Four posts carry the video transmitter above the deck of a quadcopter. The transmitter weighs 22 g and takes 8 W, most of which leaves as heat through fins that hang 6.5 mm below its board. Air has to pass under them.

Take the deck's top as zero. An M3 x 8 screw comes up through the 3 mm deck into each post. An M3 x 6 screw comes down through the 1.6 mm board. Above the board stand a 3.2 mm can and then two 4.4 mm battery leads, all under a plate at 25 mm. The fins leave an 8 mm square free at each post.

Hard landings are the main load. We use 8,000 posts a year.

Height is the main choice. At 12 mm the fins hang 5.5 mm clear of the deck, which gives air a way through. Above, 1.6 + 3.2 + 4.4 mm of board, can and leads, with a 0.6 mm gap under the leads, ends at 21.8 mm, under the plate at 25 mm.

The post is 5 mm in diameter. That leaves a 1 mm wall round an M3 thread and fits easily in the 8 mm corner between the fins.

It is turned from 6061-T6 bar, parted off and anodised. Aluminium keeps it light, and its threads can be undone and refitted when a transmitter is changed. The M3 thread runs right through, so either end can go down and there is no blind hole to clear of chips. The lower screw enters 5 mm and the upper one 4.4 mm, so their tips stay 2.6 mm apart. Both outer edges have a 0.3 mm chamfer.

The part in FreeCAD (millimetres):

```python
"""Transmitter spacer."""

import FreeCAD as App
import Part
from FreeCAD import Vector

STANDOFF_D = 5
SPACER_L = 12
M3 = 3
LEAD_IN = 0.3

length = SPACER_L

r = STANDOFF_D / 2
post = Part.makeCylinder(r, length)
rims = [e for e in post.Edges if isinstance(e.Curve, Part.Circle)]
post = post.makeChamfer(LEAD_IN, rims)
hole = Part.makeCylinder(M3 / 2, length + 2, Vector(0, 0, -1))

result = post.cut(hole)
Part.show(result)
```
